A tether hauls a 6.8 kg ROV out of the water, and its electrical plug must feel none of the pull. Design the piece that takes the pull into the vehicle's two side rails.

Datum: midway between the rails' stern ends; x across, y aft, z up. The rail ends are 12 mm wide and 34 mm high, centred at x ±71, with M3 threads at z ±12. A round cover lies between them: 110 mm in diameter to y 5, then 84 mm to y 37, with fittings within x ±23 and z -5 to 34, to y 53. The tether lies on the axis in a rubber sleeve, 9 mm outside, whose 13 mm flange, 3 mm thick, stops against the forward end of its seat. A separate cap, 25 × 26 × 10 mm with half of an 8.2 mm bore, clamps it from above with four M3 screws at 16 × 15 mm pitch.

The pull is 150 N straight aft, wet, at 0 to 40 °C. We build 30 a year, and it comes off whenever the stern is opened.

The pull runs from one point on the axis to two rails 142 mm apart, so I use two straight legs that work in tension. Each leans 32° and carries 75 / cos 32° = 88 N on 9 × 16 mm, or 0.6 MPa. They pass the cover's cup with over 3 mm to spare.

PA12 printed from powder makes legs, feet and grip in one piece at 30 a year. It is printed lying flat, so the layers run along the legs.

The feet are 11 × 34 × 6 mm, each with two 3.4 mm holes. The grip is centred at y 93, clear of the fittings. Its slot is 25.6 mm wide between 7 mm cheeks, which keep the cap in place. The lower half of the 8.2 mm bore squeezes the 9 mm sleeve. Four 4 mm holes, 7 mm deep, take heat-set inserts, because bare nylon threads would wear with repeated opening.

CAD program (CadQuery, mm):

```python
"""Tow bridle. Two straight legs lead the tether's pull past the rear cover into the side rails"""

import math

import cadquery as cq

M3_CLEAR = 3.4
M3_INSERT_D = 4
M3_INSERT_L = 6
FLAT = 65  # axis to a rail's inner face
CORNER_R = 3
LEAD_IN = 0.5
RAIL_H = 34
RAIL_T = 12
BRIDLE_X, BRIDLE_T, BRIDLE_H, BRIDLE_FOOT, BRIDLE_SCREW_Z = FLAT + RAIL_T / 2, 9, 16, 6, 12
GRIP_AT = 93
GRIP_L = 26
GRIP_W = 25
GRIP_H = 10
GRIP_CHEEK = 7
GRIP_PLAY = 0.6
GRIP_BORE = 8.2
GRIP_SCREWS = (16, 15)  # pitches across and along


def grip_bore():
    """The room for the tether's sleeve, along y, half in the bridle and half in its cap."""
    r, h = GRIP_BORE / 2, GRIP_L / 2
    outline = [(0, -h), (r + LEAD_IN, -h), (r, LEAD_IN - h), (r, h - LEAD_IN), (r + LEAD_IN, h), (0, h)]
    return cq.Workplane("XY").polyline(outline).close().revolve(360, (0, 0), (0, 1))


cheek = (GRIP_W + GRIP_PLAY) / 2
start, end = cq.Vector(BRIDLE_X, BRIDLE_T / 2 + 1), cq.Vector(cheek + GRIP_CHEEK / 2, GRIP_AT)
run = end - start
leg = (
    cq.Workplane("XY", origin=((start + end) / 2).toTuple())
    .slot2D(run.Length + BRIDLE_T, BRIDLE_T, math.degrees(math.atan2(run.y, run.x)))
    .extrude(BRIDLE_H / 2, both=True)
)
feet = (
    cq.Workplane("XZ")
    .rarray(2 * BRIDLE_X, 1, 2, 1)
    .rect(RAIL_T - 1, RAIL_H)
    .extrude(-BRIDLE_FOOT)
    .edges("|Y")
    .fillet(CORNER_R)
)
grip_plane = cq.Workplane("XY", origin=(0, GRIP_AT, 0))
grip = grip_plane.box(2 * (cheek + GRIP_CHEEK), GRIP_L, 2 * GRIP_H).edges("|Z").fillet(CORNER_R)
pocket = grip_plane.box(2 * cheek, 2 * GRIP_L, GRIP_H, centered=(True, True, False))

bridle = (
    grip.union(leg)
    .union(leg.mirror("YZ"))
    .union(feet)
    .cut(pocket)
    .cut(grip_bore().translate((0, GRIP_AT, 0)))
)
bridle = (
    bridle.copyWorkplane(cq.Workplane("XY", origin=(0, GRIP_AT, 0)))
    .rarray(*GRIP_SCREWS, 2, 2)
    .cboreHole(M3_CLEAR, M3_INSERT_D, M3_INSERT_L + 1, GRIP_H)
)
bridle = (
    bridle.copyWorkplane(cq.Workplane("XZ"))
    .rarray(2 * BRIDLE_X, 2 * BRIDLE_SCREW_Z, 2, 2)
    .hole(M3_CLEAR, BRIDLE_FOOT)
)

result = bridle
```
